The drone stands on two long runners, one under each pair of legs. Please design the runner; we need 1,200 a year.

Measure from its middle. Two leg fittings hold it, centred at ±48 mm. Each is 20 mm long with a 16.1 mm bore, and an M3 bolt crosses it sideways. Three foam sleeves, bored 15.4 mm and 76 mm long, take the ground contact: one between the fittings and one centred at each of ±141 mm. A push-on rubber cap needs 10 mm of bare runner at each end.

In a hard landing one outer sleeve may take 116 N upward. The ground is a level board, often wet with spray. Weight counts, as everything here is flown.

A plain tube does all of this. I saw it from phenolic laminate tube with a black carbon-fibre finish, which is light and does not corrode.

The outside is 16 mm, an easy fit in the leg fittings and a grip fit in the foam. The outer sleeves end 179 mm from the middle; 10 mm more for each cap gives a length of 378 mm.

The worst bending is at the outer face of a leg fitting, 58 mm from the middle: 116 N x 83 mm = 9.6 N m. With a 13 mm bore the section modulus is 227 mm3, so the stress is 42 MPa. The two 3.4 mm bolt holes, at ±48 mm, run across the tube. They lie near the neutral axis for landing loads and inside the fittings, so they cost little strength.

The model, in CadQuery:

```python
"""The runner. It lies along z from one end, so its middle is at z = 189; the bolt holes run along x."""

import cadquery as cq

M3_CLEAR = 3.4
LEG_X = 48
SKID_D = 16
SKID_BORE = 13
SKID_L = 378


def tube(outside, bore, length):
    return cq.Workplane("XY").circle(outside / 2).circle(bore / 2).extrude(length)


holes = [SKID_L / 2 - LEG_X, SKID_L / 2 + LEG_X]

bolts = (
    cq.Workplane("YZ")
    .pushPoints([(0, z) for z in holes])
    .circle(M3_CLEAR / 2)
    .extrude(SKID_D, both=True)
)

result = tube(SKID_D, SKID_BORE, SKID_L).cut(bolts)
```
